At the upper end of a scissor arm in a lifting fork, a flanged roller runs in a slotted rail. I need the pin that carries it.

From the arm's outer face:
- The arm is 10 thick, with an 18 hole. Behind it there is 5 of free room.
- The roller is 10 long, starts 0.4 out, and turns on a plain bush of bore 16.
- The rail lies from 2.5 to 10.5 out. The roller's flange runs against its inner face, so the roller can't leave outward.
- A sheet wall stands 15.5 out.

With an uneven pallet the rail presses on one roller with 2.5 kN. The arm swings through 58 degrees at each lift. Dust gets in, and nobody greases it. Eight go in each robot, 3,200 a year.

A plain bush without grease wants a hard, smooth journal, so the pin is turned from 42CrMo4, hardened and ground.

The load acts at the rail's middle, 6.5 from the arm. That is 16 N m on a 16 journal, or 41 MPa. The bush sees 2,500/(16 x 10) = 16 MPa.

The seat is 18.03, a press fit in the arm's hole over nearly all of its 10. Since it is larger than the journal, the finished journal passes through the hole untouched. A head of 22 by 2 behind the arm stops the pin from being drawn outward.

The journal is 10.5 long and ends level with the rail's outer face. It needs no groove or ring, because arm and rail already shut the roller in.

CAD program (FreeCAD, mm):

```python
"""Arm pin."""

import FreeCAD as App
import Part
from FreeCAD import Vector

CHEEK_T = 8
CHEEK_IN = 66
CHEEK_OUT = CHEEK_IN + CHEEK_T
ARM_T = 10
OUTER_Y = 58.5
OUTER_OUT = OUTER_Y + ARM_T / 2
PIN_D = 16
SEAT_D = 18
PLAY = 0.04
GRIP = 0.03
PIN_HEAD_T = 2  # the thickness of a plain head, as this pin has


def turned(*points):
    """A solid of revolution about z, from its half section (radius, z)."""
    outline = [Vector(r, 0, z) for r, z in points]
    section = Part.Face(Part.makePolygon(outline + outline[:1]))
    return section.revolve(Vector(0, 0, 0), Vector(0, 0, 1), 360)


def headed_pin(seat_d, seat, d, length):
    """Its seat, below z = 0, is pressed in up to the head."""
    big, r = (seat_d + GRIP) / 2, (d - PLAY) / 2
    rim, back = seat_d / 2 + 2, -seat - PIN_HEAD_T
    head = [(0, back), (rim - 0.5, back), (rim, back + 0.5), (rim, -seat), (big, -seat)]
    return turned(*head, (big, -0.5), (big - 0.5, 0), (r, 0), (r, length - 0.5), (r - 0.5, length), (0, length))


def make_arm_pin():
    """It carries the outer arm's track roller, whose flange holds it between arm and rail."""
    return headed_pin(SEAT_D, ARM_T, PIN_D, CHEEK_OUT - OUTER_OUT)


result = make_arm_pin()
Part.show(result)
```
